- Job: carry the torque of a gearmotor shaft into the plastic drive wheel of a robotic mower.
- Datum: the step on the shaft, where it goes from 10 mm to 8 mm. The 8 mm end has two flats, 6 mm apart, for 10.5 mm from the step. An M6 thread follows.
- A 12 mm washer and a lock nut press the part against the step.
- The wheel is glass-filled PP and is moulded round the part. Its boss is 22 mm across and runs from the step to 11.5 mm; both end faces of the part must stay bare.
- Torque: 5 N m at most, in both directions, reversing often.
- Wet grass and fertiliser reach it.
- 120,000 a year.

The flats decide the material. At 5 N m each is pressed with about 1.4 kN on half its width, some 50 MPa, which glass-filled PP would not hold for long. Stainless steel does, and it doesn't rust.

Outside, a hexagon 15 mm across flats hands the torque to the plastic. Six sides over 8.5 mm of length bring the pressure down to about 8 MPa. Both ends are round, 13 mm across and 1.5 mm long, so plastic flows in front of the hexagon's shoulders and locks the hub lengthwise.

The hub is 11.5 mm long, 1 mm more than the shaft's flats, so the nut clamps the hub and not the end of the flats. The bore has 0.05 mm of play on each side.

Bore and hexagon run straight through, and the tapered ends can be formed by the punches. The part can therefore be pressed and sintered to shape, which suits 120,000 a year.

The part in FreeCAD (millimetres):

```python
"""Wheel hub. It carries the drive's torque and the nut's clamp."""

import math
import FreeCAD as App
import Part
from FreeCAD import Vector

HUB_Z = 11.5
SHAFT_END_D, SHAFT_AF = 8, 6
WHEEL_HUB_AF = 15
WHEEL_HUB_END = (13, 1.5)
WHEEL_HUB_PLAY = 0.05


def tan(degrees):
    return math.tan(math.radians(degrees))


def polar(r, degrees):
    return r * math.cos(math.radians(degrees)), r * math.sin(math.radians(degrees))


def peg(d, z0, z1, draft):
    """A round boss or core pin, d across at z0, that narrows toward z1."""
    height = abs(z1 - z0)
    return Part.makeCone(d / 2, d / 2 - height * tan(draft), height, Vector(0, 0, z0), Vector(0, 0, z1 - z0))


def shaft_section(play):
    r = SHAFT_END_D / 2 + play
    y = SHAFT_AF / 2 + play
    x = math.sqrt(r**2 - y**2)
    return Part.Face(Part.Wire([
        Part.LineSegment(Vector(-x, -y, 0), Vector(x, -y, 0)).toShape(),
        Part.Arc(Vector(x, -y, 0), Vector(r, 0, 0), Vector(x, y, 0)).toShape(),
        Part.LineSegment(Vector(x, y, 0), Vector(-x, y, 0)).toShape(),
        Part.Arc(Vector(-x, y, 0), Vector(-r, 0, 0), Vector(-x, -y, 0)).toShape(),
    ]))


def wheel_hub_form():
    """The steel hub without its bore: a hexagon between two round ends, which lock it in the wheel."""
    end, step = WHEEL_HUB_END
    corners = [Vector(*polar(WHEEL_HUB_AF / math.sqrt(3), 60 * k), step) for k in range(6)]
    hexagon = Part.Face(Part.makePolygon(corners + corners[:1])).extrude(Vector(0, 0, HUB_Z - 2 * step))
    hexagon = hexagon.makeFillet(0.5, [e for e in hexagon.Edges if e.BoundBox.ZLength > 1])
    return hexagon.multiFuse([peg(end, step, 0, 10), peg(end, HUB_Z - step, HUB_Z, 10)]).removeSplitter()


hub = wheel_hub_form().cut(shaft_section(WHEEL_HUB_PLAY).extrude(Vector(0, 0, HUB_Z)))

result = hub
Part.show(result)
```
